This is the iron of an electromagnet that opens a spring-closed motor brake. It also houses the springs.

Datum: pole face, z = 0, depth positive; angles from one post.
- Armature: flat steel ring, 16.5 to 53.8 mm, 0.2 mm off the poles.
- Coil on a bobbin: 29.1 mm inside, 43.4 mm outside, 20.8 mm long. Hot, it gives 298 ampere-turns; about 160 N must be overcome.
- Six springs, 3.2 mm across, 14.2 mm long when the brake is shut.
- Three posts on a 49 mm circle at 0°, 120° and 240°, each with an M2.5 screw reaching 5.7 mm in.
- Bracket behind: 51 mm bore, 7.5 mm deep, floor at z = 26; three M2.5 threads on a 22.8 mm circle at 60°, 180° and 300°, for screws 25 mm long that engage by 4.5 mm.
- A 5.9 mm wide plug and its wires pass to the back at 180°, where the bracket has an 8 mm hole for them, 20 mm from the axis.
- Shaft 15 mm; housing bore 54.6 mm. 10,000 a year.

Pole area and a short iron path make the pull, so the body fills the housing: 54 mm across, with 0.3 mm to spare. A groove from 29 to 44 mm, 22 mm deep, takes the coil. The inner pole keeps about 390 mm² after its screw holes. The 4 mm back offers 364 mm² where the flux turns outward, so neither chokes the other much.

Groove, bore and a 7 mm wide cable slot are all open along the axis. They can be pressed and sintered at this volume, where turning would cut the groove from solid. Poles, back and pilot are ground, since the gap is only 0.2 mm.

The springs stand in 3.4 mm pockets, 14 mm deep, in the 5 mm wide outer pole, with 0.8 mm of iron on each side. The holding screws go through the inner pole, with their heads sunk 5.5 mm.

Behind, a 50.97 mm nose, 8 mm long, centres the body in the bracket.

The part in FreeCAD (millimetres):

```python
"""Magnet body."""

import math
import FreeCAD as App
import Part
from FreeCAD import Vector

EDGE_R = 1
LEAD_IN = 0.5  # chamfer at the nose's end
SLIP = 0.03  # a spigot or a bonded seat is this much under its bore
PUNCH_LAND = 0.1  # a pressed chamfer ends in a flat
M2_5 = dict(d=2.5, pitch=0.45, drill=2.05, clear=2.7)
BRAKE_SEAT_D = 51
BRAKE_OD = 54
BODY_L = 26
BODY_BORE = 16.5
BODY_NOSE_L = 8  # in the bracket's pilot
GROOVE_ID, GROOVE_OD, GROOVE_DEEP = 29, 44, 22
LEAD_SLOT_W, LEAD_SLOT_R = 7, 17  # for the coil's socket and its plug
BRAKE_PCD = 49
SPACER_ANGLES = (0, 120, 240)
SPRING_ANGLES = (30, 90, 150, 210, 270, 330)
SPRING_POCKET, SPRING_POCKET_DEEP = 3.4, 14
BODY_SCREW_PCD = 22.8
BODY_SCREW_ANGLES = (60, 180, 300)
BODY_SCREW_SINK_D, BODY_SCREW_SINK = 4.8, 5.5
BRAKE_GAP = 0.2  # 0.17 to 0.23: spacers and armature are ground, and the disc is faced on both sides after moulding
ARMATURE_T = 2.8
CARRIER_T = 1
LINING_T = 2  # on each side of the carrier
DISC_T = CARRIER_T + 2 * LINING_T
FIXED_PLATE_T = 2.3
SPACER_L = DISC_T + ARMATURE_T + BRAKE_GAP
PLATE_SCREW_L = 16


def polar(radius, angle):
    return Vector(radius * math.cos(math.radians(angle)), radius * math.sin(math.radians(angle)), 0)


def slope(length, angle):
    return length * math.tan(math.radians(angle))


def circle_of(diameter, angles):
    return [polar(diameter / 2, angle) for angle in angles]


def turned(profile):
    """A round feature, from the corners (diameter, z) of half its section."""
    points = [Vector(-d / 2, 0, z) for d, z in profile]
    half = Part.Face(Part.makePolygon(points + points[:1]))
    return half.revolve(Vector(0, 0, 0), Vector(0, 0, 1), 360)


def thread_depth(thread, screw_tip):
    """How deep a blind hole is tapped and drilled for a screw that reaches so far."""
    tapped = screw_tip + 1.5 * thread["pitch"]
    return tapped, tapped + 1.5 * thread["pitch"] + 0.05


def blind_hole(d, deep, drill, drilled):
    """A tapped or reamed hole and the drill's run-on, from z = 0 upward."""
    return turned([(0, 0), (d, 0), (d, deep), (drill, deep), (drill, drilled), (0, drilled + slope(drill / 2, 20))])


def tapped_hole(thread, screw_tip):
    tapped, drilled = thread_depth(thread, screw_tip)
    return blind_hole(thread["d"], tapped, thread["drill"], drilled)


BODY_SCREW_HOLES = circle_of(BODY_SCREW_PCD, BODY_SCREW_ANGLES)
SPACER_HOLES = circle_of(BRAKE_PCD, SPACER_ANGLES)
SPRING_HOLES = circle_of(BRAKE_PCD, SPRING_ANGLES)
PLATE_SCREW_ENGAGED = PLATE_SCREW_L - FIXED_PLATE_T - SPACER_L


def lead_slot():
    """It runs the magnet's whole length, open to the rim."""
    length = BRAKE_OD / 2
    slot = Part.makeBox(length, LEAD_SLOT_W, 3 * BODY_L, Vector(-LEAD_SLOT_R - length, -LEAD_SLOT_W / 2, -BODY_L))
    upright = [e for e in slot.Edges if e.BoundBox.ZLength > BODY_L]
    return slot.makeFillet(EDGE_R, upright)


def body_blank():
    """The magnet's body before its holes are drilled, its finished poles at z = 0."""
    nose, step, land = BRAKE_SEAT_D - SLIP, BODY_L - BODY_NOSE_L, BODY_L - LEAD_IN
    blank = turned([
        (BODY_BORE, 0), (GROOVE_ID, 0), (GROOVE_ID, GROOVE_DEEP), (GROOVE_OD, GROOVE_DEEP), (GROOVE_OD, 0),
        (BRAKE_OD, 0), (BRAKE_OD, step), (nose, step), (nose, land),
        (nose - 2 * PUNCH_LAND, land), (nose - 2 * (PUNCH_LAND + LEAD_IN), BODY_L), (BODY_BORE, BODY_L),
    ])
    return blank.cut(lead_slot())


body = body_blank()
for place in SPRING_HOLES:
    body = body.cut(Part.makeCylinder(SPRING_POCKET / 2, SPRING_POCKET_DEEP, place))
for place in BODY_SCREW_HOLES:
    body = body.cut(Part.makeCylinder(BODY_SCREW_SINK_D / 2, BODY_SCREW_SINK, place))
    body = body.cut(Part.makeCylinder(M2_5["clear"] / 2, BODY_L, place))
plate_thread = tapped_hole(M2_5, PLATE_SCREW_ENGAGED)
for place in SPACER_HOLES:
    body = body.cut(plate_thread.translated(place))

result = body
Part.show(result)
```
